A rubberised fabric toe spring, 44 mm wide and 4 mm thick, is held under the keel of a prosthetic foot. Your part clamps it from below.

Two countersunk M4 screws, heads 9 mm across at 90 degrees, pass through it 13 mm apart along the foot and are tightened to 0.4 N m. Take the midpoint between them as the datum. The keel's flat seat extends 14 mm behind it and 21 mm ahead; beyond that the spring must be free to bend.

Below is the foam sole, with a recess 22 × 30 mm, its corners rounded to 9 mm radius, whose floor is 3.5 mm under the spring; a 0.5 mm sock lines it. Nothing may stand out into the sole or cut the fabric, which flexes at every step. Sweat gets in. Make 3,000 a year.

The clamp has to press evenly, lie flush and leave the fabric unharmed. Stainless steel 304 stands the sweat. I laser-cut it from 3 mm sheet, then drill and countersink it.

Three millimetres is enough to sink the heads: the countersink takes 2.1 mm and leaves a 0.9 mm land round each 4.8 mm hole. With the sock it just fills the 3.5 mm under the spring.

At 20 × 28 mm the plate stays on the keel's flat seat and ends 7 mm short of where the spring starts to bend. Each screw pulls about 0.4 / (0.2 × 0.004) = 500 N. Over some 470 mm² of plate, the pair press the fabric with about 2 MPa, which grips it without crushing it.

The corners have an 8 mm radius, and tumbling takes off every sharp edge.

The part in FreeCAD (millimetres):

```python
"""Clamp plate."""

import FreeCAD as App
import Part
from FreeCAD import Vector

SCREW_YS = (-93, -80)
SCREW_HEAD_D = 9
PLATE_W = 20
PLATE_L = 28
PLATE_T = 3
PLATE_CORNER = 8
PLATE_HOLE = 4.8
PLATE_Y = sum(SCREW_YS) / 2

plate = Part.makeBox(PLATE_W, PLATE_L, PLATE_T, Vector(-PLATE_W / 2, -PLATE_L / 2, 0))
corners = [e for e in plate.Edges if e.BoundBox.ZLength > PLATE_T / 2]
plate = plate.makeFillet(PLATE_CORNER, corners)

# 90 degree countersinks, open at the underside
sink_depth = (SCREW_HEAD_D - PLATE_HOLE) / 2
for y in SCREW_YS:
    pos = Vector(0, y - PLATE_Y, 0)
    hole = Part.makeCylinder(PLATE_HOLE / 2, PLATE_T, pos)
    sink = Part.makeCone(SCREW_HEAD_D / 2, PLATE_HOLE / 2, sink_depth, pos)
    plate = plate.cut(hole).cut(sink)

result = plate.removeSplitter()
Part.show(result)
```
